An action camera sits on a plate above a quadcopter's nose, and this is the right-hand hoop that carries the plate, lets it tilt and shields the flight camera in a crash; 500 are needed yearly. From its M3 pivot, x aft, z up and y from the craft's centre plane, the plate's seat is centred at (23.5, 27.5) mm, slopes 15 degrees with its front higher, and takes M3 screws 7.75 mm either side of centre at y 12.5; half of a 12 N load lands there. A 19 mm wide camera swings inside, a fixed cheek, and at the pivot the end of a 23 mm standoff centred on the craft, leave it only y 11.5 to 13.5 at the pivot and y 9.5 to 13.5 at the tail, where an M3 clamp screw enters at (36.5, 10), and the cheek's top, at z 17.5, must be cleared through 6 degrees of swing either way.

Flight loads barely matter here: 6 N in the middle of a 36.5 mm span bends the 6 x 5.5 mm top bar to about 2 MPa. Crashes set the section, so I mill the hoop from titanium grade 2, which deforms a long way before it breaks.

It is 6 mm wide, from y 9.5 to 15.5. That leaves the camera its 19 mm and puts the plate screws in the middle of the bar. Their holes, drilled 6.5 mm deep, break through the 5.5 mm bar and have a countersunk mouth.

At the pivot both faces are cut back within a 6.5 mm radius, which leaves a 2 mm tongue between standoff and cheek. The tail is thinned from outside to 4 mm and tapped for the clamp screw. The shoulder above it slopes up toward the rear, so that it passes over the cheek's top when the tail is swung fully down. The front leg bows forward of the pivot, so it strikes before the lens does.

The part in FreeCAD (millimetres):

```python
"""Right anchor."""

import math

import FreeCAD as App
import Part
from FreeCAD import Vector

SIDES = (1, -1)
M3 = 3
M3_CLEAR = 3.2
LEAD_IN = 0.3
STANDOFF_L = 23
CAGE_X, CAGE_Z = -99.5, 11.5  # the anchors' pivot, on the front standoff
CAGE_IN = 9.5
CAGE_LAP = 13.5
CAGE_OUT = 15.5
BRACKET_IN = STANDOFF_L / 2
LAP_R = 6.5  # the anchor lies inside the fixed cheek at pivot and tail, so that both are laid on from the side
CLAMP_X = -63
CLAMP_Z = 21.5
ANCHOR_LAP = [(-73, 10, 0), (-53, 10, 0), (-53, 36.4, 0), (-73, 31.6, 2.1)]  # where the tail is thinned; its shoulder clears the cheek at full tilt
ACTION_X, ACTION_Z, ACTION_TILT = -76, 39, 15  # middle of the camera plate's underside
ACTION_PITCH = 15.5
ACTION_Y = (CAGE_IN + CAGE_OUT) / 2
ACTION_SEAT = App.Placement(Vector(ACTION_X, 0, ACTION_Z), App.Rotation(Vector(0, 1, 0), ACTION_TILT))


def rounded(corners, y):
    """A polygon at y from (x, z, corner radius)."""
    points = [Vector(x, y, z) for x, z, radius in corners]
    bends = []
    for i, point in enumerate(points):
        radius = corners[i][2]
        before = (points[i - 1] - point).normalize()
        after = (points[(i + 1) % len(points)] - point).normalize()
        half = before.getAngle(after) / 2
        reach = radius / math.tan(half)
        middle = point + (before + after).normalize() * (radius / math.sin(half) - radius)
        bends.append((point + before * reach, middle, point + after * reach))
    edges = []
    for i, (start, middle, end) in enumerate(bends):
        edges.append(Part.LineSegment(bends[i - 1][2], start).toShape())
        if corners[i][2]:
            edges.append(Part.Arc(start, middle, end).toShape())
    return Part.Face(Part.Wire(edges))


def cross_cylinder(x, z, radius, y_from, y_to):
    """A cylinder along y."""
    return Part.makeCylinder(radius, y_to - y_from, Vector(x, y_from, z), Vector(0, 1, 0))


def lead_in(d, mouth, down):
    """The countersink at the mouth of a hole that runs along down."""
    return Part.makeCone(d / 2 + LEAD_IN, d / 2, LEAD_IN, mouth, down)


def anchor_outline(y):
    """The hoop from the side, in x and z. Its top is the seat of the camera plate."""
    def seat(along, below, radius):
        point = ACTION_SEAT.multVec(Vector(along, 0, -below))
        return point.x, point.z, radius
    return rounded([
        (CAGE_X - 3.4, CAGE_Z - 4, 3.6), (CAGE_X + 4.8, CAGE_Z - 4, 3.6), (-100.5, 24, 8), (-97, 31.5, 8),
        seat(-11, 5.5, 8), seat(8.5, 5.5, 4), (CLAMP_X - 3.5, CLAMP_Z - 3.5, 3.4), (CLAMP_X + 3.5, CLAMP_Z - 3.5, 3.4),
        (-59.8, 32, 2), seat(12, 0, 2), seat(-12.8, 0, 2), (-101.8, 35.5, 2), (-106, 25.5, 3)], y)


anchor = anchor_outline(CAGE_IN).extrude(Vector(0, CAGE_OUT - CAGE_IN, 0))
anchor = anchor.cut(cross_cylinder(CAGE_X, CAGE_Z, M3_CLEAR / 2, CAGE_IN, CAGE_OUT))
anchor = anchor.cut(cross_cylinder(CLAMP_X, CLAMP_Z, M3 / 2, CAGE_IN, CAGE_OUT))
anchor = anchor.cut(cross_cylinder(CAGE_X, CAGE_Z, LAP_R, CAGE_IN, BRACKET_IN))
anchor = anchor.cut(rounded(ANCHOR_LAP, CAGE_LAP).extrude(Vector(0, CAGE_OUT - CAGE_LAP, 0)))
anchor = anchor.cut(cross_cylinder(CAGE_X, CAGE_Z, LAP_R, CAGE_LAP, CAGE_OUT))
down = ACTION_SEAT.Rotation.multVec(Vector(0, 0, -1))
for s in SIDES:
    mouth = ACTION_SEAT.multVec(Vector(s * ACTION_PITCH / 2, ACTION_Y, 0))
    anchor = anchor.cut(Part.makeCylinder(M3 / 2, 6.5, mouth, down))
    anchor = anchor.cut(lead_in(M3, mouth, down))

result = anchor.removeSplitter()
Part.show(result)
```
